A toy drone's obstacle sensor has a single upward-facing infrared receiver, which must see level echoes at 940 nm from all round; this part brings them down to it. Heights are in mm from the sensor's roof: the receiver's top lies at −7.0, and a dark dome over the roof has a blind bore from −2.1 to about +4, 3.1 across at its foot and 2.9 at its top, with a flat underside 6.5 across to seat against. Nothing moves, the air is dry, and 200,000 a year are needed.

Level light has to turn through 90° whatever side it comes from, and a cone does that with no moving part. I mould a clear polycarbonate rod with a conical hollow in its top, 2.4 mm across and 1.2 mm deep. Its face stands at 45°. Polycarbonate with an index near 1.58 reflects totally beyond about 39°, so the cone needs polish but no mirror coating.

The cone lies between +1.1 and +2.3 mm, above the roof's edge, so level echoes reach it. The rod below carries the light down and ends 0.3 mm above the receiver, so it never presses on it.

A flange, 4.3 mm across and 1 mm thick, seats under the dome and sets the height. It gives room for glue outside the light's path, and the mould parts and fills there, which leaves cone and foot clean. The rod tapers with the bore and keeps 0.05 to 0.08 mm of play all round.

CAD program (FreeCAD, mm):

```python
"""Light guide. The sensor's roof, from which the brief counts heights, lies at z = 67.4 (TURRET_TOP)."""

import FreeCAD as App
import Part
from FreeCAD import Vector

WALL = 1.1
THIN = 1.0
TURRET_TOP = 67.4
TURRET_BOARD = (19, 21, 0.8)
TURRET_BOARD_Z = 55.6
RECEIVER_H = 4
DOME_BORE = 3.1
MIRROR_R = 1.2
MIRROR_TOP = 69.7


def turned(section):
    """A section of (radius, z), revolved about the vertical through the origin."""
    points = [Vector(x, 0, z) for x, z in section]
    face = Part.Face(Part.makePolygon(points + points[:1]))
    return face.revolve(Vector(0, 0, 0), Vector(0, 0, 1), 360)


r, seat, foot = DOME_BORE / 2, TURRET_TOP - WALL - THIN, TURRET_BOARD_Z + TURRET_BOARD[2] + RECEIVER_H + 0.3
guide = turned([(0, foot), (r - 0.05, foot), (r, seat - THIN), (r + 0.6, seat - THIN), (r + 0.6, seat), (r - 0.05, seat),
                (r - 0.13, MIRROR_TOP), (MIRROR_R, MIRROR_TOP), (0, MIRROR_TOP - MIRROR_R)])

result = guide
Part.show(result)
```
